Design the shaft that takes a belt pulley's torque into a strain wave reducer. z = 0 is the reducer's back face, z positive into the reducer. Along the shaft lie:

- pulley, bore 8, z = -23.5 to -12.5, with an M3 set screw
- lip seal for a 12 mm shaft, -12 to -9
- 10 x 19 x 5 bearing, -7.9 to -2.9, which locates the shaft both ways
- loose spacer, bore 10, -2.9 to 1
- wave generator, bore 10 with a flat 4.6 from the axis, 1 to 11
- locknut M10 x 0.75, 11 to 15
- 8 x 16 x 5 bearing, 23.8 to 28.8, free to slide in its housing

Peak torque is 0.57 N m, speed 6,430 rpm; allow 100 N of belt pull. Grease on the reducer side, dry on the pulley's. 1,000 a year.

Everything threads on from the two ends, so the diameters must fall away from one collar. I put the collar at the seal: 12 mm across, from z = -12.5 to -7.9. Its far face backs the locating bearing, and the nut clamps generator, spacer and inner ring against it.

The lip would wear a groove in soft steel at 6,430 rpm. C45 can be induction hardened on that track alone, which leaves the rest easy to turn and thread.

Past the thread the shaft drops to 8.8, so that the nut slides over it, and ends in an 8.004 seat for the far bearing. Total length is 52.3. The thread's end, at z = 14.9, is still drawn sharp, and the nut would start badly on it: it must get a 0.5 x 45° chamfer, which goes down to 9.0, just below the thread's root of 9.08. The bearing seats are ground. So is the seal's track, after hardening: plunge-ground to Ra 0.2 to 0.8 µm, because the fine spiral that turning leaves would pump grease past the lip.

Flats 0.4 deep drive the pulley's screw and the generator. The pulley's flat stops 1 mm short of the collar. Strength is no issue: 100 N acts 5.5 mm from the collar's step, and 550 / 50 gives 11 MPa in the 8 mm end.

CAD program (CadQuery, mm):

```python
"""J3 input shaft."""

import cadquery as cq

EDGE = 0.3

BEARING = {"6800": (10, 19, 5), "688": (8, 16, 5)}  # bore, outside, width
SHAFT_FIT = 0.004
SHAFT_FLAT = 0.4
WAVE_SPRING_H = 1.2

REDUCER_LENGTH = 30
CAM_END = 11
NOSE_BEARING = "6800"
NOSE_FRONT = -2.9  # the z of the bearing's front face
NUT_PITCH = 0.75
NUT_T = 4
J3_COLLAR = 12
J3_FAR_BEARING = "688"

MOTOR_SHAFT = 8
MOTOR_SHAFT_LENGTH = 17.5
BELT_WIDTH = 9
J3_BACK = 52
J3_MOTOR_FACE = 58

pulley_w = BELT_WIDTH + 2
shaft_d = BEARING[NOSE_BEARING][0]
shaft_shoulder = NOSE_FRONT - BEARING[NOSE_BEARING][2]

# ends of the thread for the shaft nut
thread_start = CAM_END - 0.5
thread_end = CAM_END + NUT_T - 0.1
seat_end = thread_start - 2 * NUT_PITCH

J3_SHAFT_END = J3_BACK - J3_MOTOR_FACE - MOTOR_SHAFT_LENGTH
J3_SHAFT_TIP = REDUCER_LENGTH - WAVE_SPRING_H
J3_FAR_SEAT = J3_SHAFT_TIP - BEARING[J3_FAR_BEARING][2]
pulley_end = J3_SHAFT_END + pulley_w

pulley_r = (MOTOR_SHAFT - 0.02) / 2
collar_r = J3_COLLAR / 2
seat_r = (shaft_d + SHAFT_FIT) / 2
thread_r = shaft_d / 2
neck_r = 8.8 / 2
far_r = (BEARING[J3_FAR_BEARING][0] + SHAFT_FIT) / 2


def flat_on(d, z0, z1):
    """A driving flat on the +x side of a shaft."""
    return (
        cq.Workplane("XY")
        .box(SHAFT_FLAT + 0.2, 18, z1 - z0, centered=(False, True, False))
        .translate((d / 2 - SHAFT_FLAT, 0, z0))
    )


result = (
    cq.Workplane("XZ")
    .polyline([
        (0, J3_SHAFT_END),
        (pulley_r - EDGE, J3_SHAFT_END),
        (pulley_r, J3_SHAFT_END + EDGE),
        (pulley_r, pulley_end),
        (collar_r - EDGE, pulley_end),
        (collar_r, pulley_end + EDGE),
        (collar_r, shaft_shoulder - EDGE),
        (collar_r - EDGE, shaft_shoulder),
        (seat_r, shaft_shoulder),
        (seat_r, seat_end),
        (thread_r, seat_end),
        (thread_r, thread_end),
        (neck_r, thread_end),
        (neck_r, J3_FAR_SEAT),
        (far_r, J3_FAR_SEAT),
        (far_r, J3_SHAFT_TIP - EDGE),
        (far_r - EDGE, J3_SHAFT_TIP),
        (0, J3_SHAFT_TIP),
    ])
    .close()
    .revolve(360, (0, 0, 0), (0, 1, 0))
    .cut(flat_on(MOTOR_SHAFT, J3_SHAFT_END - 1, pulley_end - 1))
    .cut(flat_on(shaft_d, 0.5, thread_end + 4))
)
```
